A floor-standing transformer cabinet needs its left wall, which also forms its legs on that side. Sizes run from the floor, the wall's outer face and mid-depth.

- Carry half of 430 kg, from a bearer along the inside, 102 to 145 mm up.
- Back the front and rear covers, 245 mm from mid-depth. Their M6 screws enter 20 mm in, at 164, 511 and 858 mm; the lid's enter at 1,000 mm.
- Join a rail at front and rear, pierced 8.2 mm, 20 mm in and 120 mm up.
- Pass the top screen's M6 screws at 858 mm, 170 mm each side of mid-depth.
- Support the lid, whose underside is 1,018.5 mm up.
- Take half-inch floor anchors 20 mm in, 200 mm each side of mid-depth.
- Offer a 91 mm conduit entry 180 mm forward and 225 mm up, closed until an installer needs it.
- Dry rooms up to 40 °C; 600 a year.

One sheet has to be wall, leg and cover frame, so I bend it from 2 mm DC01 and powder coat it.

- **Flanges:** 38 mm wide at front and rear. They back the covers and run down to the floor.
- **Foot:** the lower edge turns inward by 38 mm, with 14 mm holes for the anchors. Below the bearer about 1,090 mm² of steel carries 430 × 9.81 / 2 = 2,110 N, or 2 MPa.
- **Threads:** an M6 screw would find only two threads in 2 mm of sheet. The flanges therefore have 8.7 mm holes for clinch nuts.
- **Conduit entry:** a 91 mm disc pushed in by half the thickness would still be held by 1 mm of steel all round: 286 mm² at about 250 MPa in shear takes some 70 kN, too much for an installer's hammer. A 0.2 mm slit therefore parts the disc from the wall but for four tabs, each 3 mm wide. Each tab's 6 mm² breaks at about 1.5 kN, and blows beside the tabs take them one by one. A laser cuts the slit with the rest of the blank.
- **Top:** the flanges stop 3 mm below the wall's edge, to clear the bends of the lid that rests on it.

The part in build123d (millimetres):

```python
"""Left side panel. Origin: on the floor, in the middle of the outer face. Flanges and foot point to +x."""

from build123d import *

WIDTH, DEPTH, HEIGHT = 762, 490, 1020
FRAME_T = 2
COVER_T = 1.5
CORNER_GAP = 0.5  # from a side flange's bend to the end of the foot
SIDE_FLANGE = 38
ANCHOR_D, ANCHOR_INSET, ANCHOR_Y = 14, 20, 200  # half-inch floor anchors
KNOCKOUT_D, KNOCKOUT_Y, KNOCKOUT_Z = 91, -180, 225  # for 3 in conduit, in the cool room below the windings and their taps
KNOCKOUT_SLIT, KNOCKOUT_TAB = 0.2, 3  # widths of the laser's cut and of each of the four tabs
PANEL_BOTTOM = 150
PANEL_TOP = 872
SCREW_X, SCREW_INSET, LID_SCREW_Z = 361, 14, 1000
SCREW_HOLE = 8
RAIL_RIVET_Z = 120
SCREEN_SCREW_Y = 170
PANEL_SCREW_Z = (PANEL_BOTTOM + SCREW_INSET, (PANEL_BOTTOM + PANEL_TOP) / 2, PANEL_TOP - SCREW_INSET)
CLINCH_Z = (*PANEL_SCREW_Z, LID_SCREW_Z)
SCREEN_SCREW_Z = PANEL_TOP - SCREW_INSET
CLINCH_HOLE = 8.7
RAIL_RIVET = (8, 2 * FRAME_T)
RIVET_PLAY = 0.2


def bent_section(middle, thickness, radius=None):
    """The section of a bent sheet or bar, from the corners of its middle line and its inside radius."""
    with BuildSketch() as section:
        with BuildLine():
            FilletPolyline(*middle, radius=(radius or thickness) + thickness / 2)
        trace(line_width=thickness)
    return section.sketch


def channel_section(width, flange, thickness):
    """A channel with the middle of its back at the origin and its flanges toward +x."""
    half = (width - thickness) / 2
    return bent_section([(flange, -half), (thickness / 2, -half), (thickness / 2, half), (flange, half)], thickness)


bend = 2 * FRAME_T
top = HEIGHT - COVER_T
web = DEPTH - 2 * (bend + CORNER_GAP)
with BuildPart() as side:
    extrude(channel_section(DEPTH, SIDE_FLANGE, FRAME_T), top, dir=(0, 0, 1))
    with BuildSketch(Plane.YZ):  # the flanges stop under the lid's bends
        with Locations((-DEPTH / 2, top), (DEPTH / 2, top)):
            Rectangle(DEPTH - web, 4 * COVER_T)
    extrude(amount=SIDE_FLANGE, mode=Mode.SUBTRACT)
    with BuildSketch(Plane.YZ):  # room for the foot's bend, with a relief at each corner
        Rectangle(DEPTH, 2 * bend)
        with GridLocations(DEPTH, 0, 2, 1):
            Rectangle(DEPTH - web, 2 * (bend + FRAME_T))
    extrude(amount=bend + FRAME_T, mode=Mode.SUBTRACT)
    with BuildSketch(Plane.XZ):  # foot
        add(bent_section([(FRAME_T / 2, 2 * bend), (FRAME_T / 2, FRAME_T / 2), (SIDE_FLANGE, FRAME_T / 2)], FRAME_T))
    extrude(amount=web / 2, both=True)
    with Locations((ANCHOR_INSET, -ANCHOR_Y), (ANCHOR_INSET, ANCHOR_Y)):
        Hole(ANCHOR_D / 2, bend)
    with Locations(Plane.XZ):
        with Locations(*[(WIDTH / 2 - SCREW_X, z) for z in CLINCH_Z]):
            Hole(CLINCH_HOLE / 2)
        with Locations((WIDTH / 2 - SCREW_X, RAIL_RIVET_Z)):
            Hole((RAIL_RIVET[0] + RIVET_PLAY) / 2)
    with Locations(Plane.YZ):
        with Locations((-SCREEN_SCREW_Y, SCREEN_SCREW_Z), (SCREEN_SCREW_Y, SCREEN_SCREW_Z)):
            Hole(SCREW_HOLE / 2)
    with BuildSketch(Plane.YZ):  # the slit round the knockout, broken by its tabs
        with Locations((KNOCKOUT_Y, KNOCKOUT_Z)):
            Circle(KNOCKOUT_D / 2)
            Circle(KNOCKOUT_D / 2 - KNOCKOUT_SLIT, mode=Mode.SUBTRACT)
            Rectangle(2 * KNOCKOUT_D, KNOCKOUT_TAB, mode=Mode.SUBTRACT)
            Rectangle(KNOCKOUT_TAB, 2 * KNOCKOUT_D, mode=Mode.SUBTRACT)
    extrude(amount=FRAME_T, mode=Mode.SUBTRACT)

result = side.part
```
